The skins of a drone's tail control surface are only 0.8 mm thick and need a filling that keeps their shape and bonds the two halves together. Order quantity is 400 a year.

All sizes are from the hinge axis.
- Outside, the section has a 5.6 mm nose radius about the axis and flat sides that taper to a trailing edge 42 mm behind it, 1.2 mm thick. It is the same along the whole length.
- Inside, the skins meet in a point 40.3 mm behind the axis.
- End ribs have spigots that reach into the skins and leave 245 mm between them.
- Air pressure is up to 550 Pa.
- Keep it very light: any mass behind the hinge invites flutter.

Mass behind the hinge is the enemy here, so the filling is rigid foam. Since the section never changes, lengths can be sawn from one long profile, and no mould is needed for each piece.

The profile lies 0.88 mm inside the outer surface: 0.8 mm of skin and 0.08 mm of glue. That gives a nose radius of 4.7 mm and flat sides that back the skins over most of their width. Foam can't hold a feather edge, so the profile stops 34.6 mm behind the axis with a blunt face 1.2 mm thick. The last few millimetres behind it are narrow enough for the skins to hold themselves.

Each piece is cut 244 mm long. That leaves 0.5 mm at each spigot, so a slightly long cut doesn't push the end ribs apart during bonding.

The model, in build123d:

```python
"""Ruddervator core."""

import math
from dataclasses import dataclass
from build123d import *

TAIL_WALL = 0.8
FLAP_WALL = 0.8
BOND, WIDE_BOND = 0.08, 0.18  # glue line under a skin; the wider one in the fixed tail panel, not in its control surface
END_GAP = 0.1  # between a skin's end and a bonded fitting
BLUNT = 0.3  # rounding of the trailing edges
STRAKE, FILLET = 0.11, 0.2  # how tightly the blend from body to wing curves at the leading and the trailing edge
SPIGOT = 10
HORN_T = 4
END_RIB_T = 3
MIDDLE_RIB_T = 10


def sin(angle):
    return math.sin(math.radians(angle))


def cos(angle):
    return math.cos(math.radians(angle))


def tan(angle):
    return math.tan(math.radians(angle))


def aerofoil(y, front, rear, rise):
    """The NACA four-digit thickness law, rise x chord high."""
    chord, ahead, behind = rear - front, max(front - y, 0), max(y - rear, 0)
    s = min(max((y - front) / chord, 0), 1)
    high = rise * chord * (2.969 * s ** 0.5 - 1.26 * s - 3.516 * s ** 2 + 2.843 * s ** 3 - 1.036 * s ** 4)
    return high ** 2 + BLUNT * chord * s * (1 - s) - ((2.969 * rise) ** 2 * chord + BLUNT + STRAKE * ahead) * ahead - (BLUNT + FILLET * behind) * behind


@dataclass(frozen=True)
class Panel:
    """A straight-tapered flying surface in its own frame: x out from the root, y aft, z up from the chord plane."""
    front: float  # leading edge at the root
    rear: float  # trailing edge at the root
    front_sweep: float
    rear_sweep: float
    rise: float  # upper surface over the chord
    under: float  # lower surface over the upper
    span: float  # to the tip fitting
    flap_start: float
    flap_chord: float  # behind the hinge line
    flap_nose: float  # radius
    hinge_z: float
    play: float  # at each end of the control surface, enough for 70 K of warming
    wall: float
    bond: float

    def edges(self, x):
        return self.front + x * tan(self.front_sweep), self.rear + x * tan(self.rear_sweep)

    def __call__(self, x, y, side):
        return aerofoil(y, *self.edges(x), self.rise) * (1 if side > 0 else self.under ** 2)

    @property
    def hinge(self):
        return Location((self.flap_start, self.edges(self.flap_start)[1] - self.flap_chord / cos(self.rear_sweep), self.hinge_z), (0, 0, self.rear_sweep))

    @property
    def flap_length(self):
        return math.floor((self.span - self.flap_start - 1 - 8 * sin(self.rear_sweep)) / cos(self.rear_sweep))

    @property
    def flap_lean(self):
        return Rot(-math.degrees(math.atan2(self.hinge_z, self.flap_chord)), 0, 0)


TAIL = Panel(961, 1211, 37, 22, 0.05, 1, 295, 38, 42, 5.6, 0, 0.6, TAIL_WALL, WIDE_BOND)


def wedge(panel, depth=0.0, short=0):
    """A control surface's section about its hinge line, depth under the outside and stopped short of its edge."""
    apex = panel.flap_chord + 5
    slope = math.degrees(math.asin(panel.flap_nose / apex))
    nose, tail = panel.flap_nose - depth, min(apex - depth / sin(slope) - short, panel.flap_chord)
    edge = max((apex - depth / sin(slope) - tail) * tan(slope), 0)
    with BuildSketch() as section:
        with BuildLine():
            front = ThreePointArc((nose * sin(slope), nose * cos(slope)), (-nose, 0), (nose * sin(slope), -nose * cos(slope)))
            Polyline(front @ 1, *([(tail, -edge), (tail, edge)] if edge > 0.01 else [(tail, 0)]), front @ 0)
        make_face()
    return section.sketch


def flap_bays(panel):
    """The length of each skinned bay, and where its middle lies on the hinge line; an aileron has two."""
    start, end = HORN_T, panel.flap_length - END_RIB_T
    if panel is TAIL:
        return end - start - 2 * END_GAP, [(start + end) / 2]
    long = (end - start - MIDDLE_RIB_T) / 2
    return long - 2 * END_GAP, [start + long / 2, end - long / 2]


def flap_filling(panel):
    return wedge(panel, FLAP_WALL + BOND, short=5)


def flap_core_length(panel):
    return math.floor(flap_bays(panel)[0] - 2 * SPIGOT - 0.5)


panel = TAIL

with BuildPart() as foam:
    extrude(Plane.YZ * flap_filling(panel), amount=flap_core_length(panel) / 2, both=True)

result = foam.part
```
